In a survey aircraft the payload, a box of up to 8 kg and 150 mm width, stands on a plywood floor under two straps. This part stops it from sliding aft.

- Datum: the face that the box touches, on the aircraft's middle line, at the top of the floor.
- Push from the box: up to 80 N aft, in take-off and climb.
- The floor is 4 mm thick, and nothing may stand out below it.
- A frame is joined through the same floor. Its joints fill the strips from 35 to 65 mm each side of the middle, from 4 to 13 mm behind the datum.
- Room: 196 mm wide and 104 mm high.
- The box is slid in by hand and must not catch on sharp corners.
- Yearly need: 100.

A push of 80 N needs no more than an upright board. I cut it by laser from 6 mm plywood, 140 mm wide, so that it backs nearly the whole box, and 40 mm high. The upper corners have a 3 mm radius for the box and the hands.

Two tenons, 20 mm wide, are glued into the floor. They are 3.8 mm deep, which keeps them inside its 4 mm. They sit 18 mm each side of the middle and so end at 28 mm, 7 mm short of the frame's joints. Further out they would cut into these.

If the box pushes at the very top, the tenons bend with 80 N x 40 mm = 3.2 N m over 240 mm³, or 13 MPa. Plywood bears that easily.

CAD program (FreeCAD, mm):

```python
"""Payload stop: y runs up from the top of the floor, and the box touches the face at z = 3."""

import math

import FreeCAD as App
import Part
from FreeCAD import Vector

TENON_H = 3.8
STOP_T, STOPS = 6, {"Pack stop": (120, 24, 45), "Servo pack stop": (64, 8, 20), "Payload stop": (140, 40, 18)}  # width, height, place of the tenons


def plate(outline, thickness):
    """A flat piece, half its thickness each side of z = 0."""
    sheet = outline.translated(Vector(0, 0, -thickness / 2))
    return sheet.extrude(Vector(0, 0, thickness))


STOP_TENON_W = 20


def make_stop(wide, high, tenon_y, deep=TENON_H):  # stands on its board
    x = wide / 2
    r = 3
    m = r * math.sqrt(0.5)
    points = [Vector(-x, high - r, 0), Vector(-x, 0, 0)]
    for c in (-tenon_y, tenon_y):
        left, right = c - STOP_TENON_W / 2, c + STOP_TENON_W / 2
        points += [Vector(left, 0, 0), Vector(left, -deep, 0), Vector(right, -deep, 0), Vector(right, 0, 0)]
    points += [Vector(x, 0, 0), Vector(x, high - r, 0)]

    edges = Part.makePolygon(points).Edges
    edges += [
        Part.Arc(Vector(x, high - r, 0), Vector(x - r + m, high - r + m, 0), Vector(x - r, high, 0)).toShape(),
        Part.LineSegment(Vector(x - r, high, 0), Vector(-x + r, high, 0)).toShape(),
        Part.Arc(Vector(-x + r, high, 0), Vector(-x + r - m, high - r + m, 0), Vector(-x, high - r, 0)).toShape(),
    ]
    outline = Part.Face(Part.Wire(edges))
    return plate(outline, STOP_T)


result = make_stop(*STOPS['Payload stop'])
Part.show(result)
```
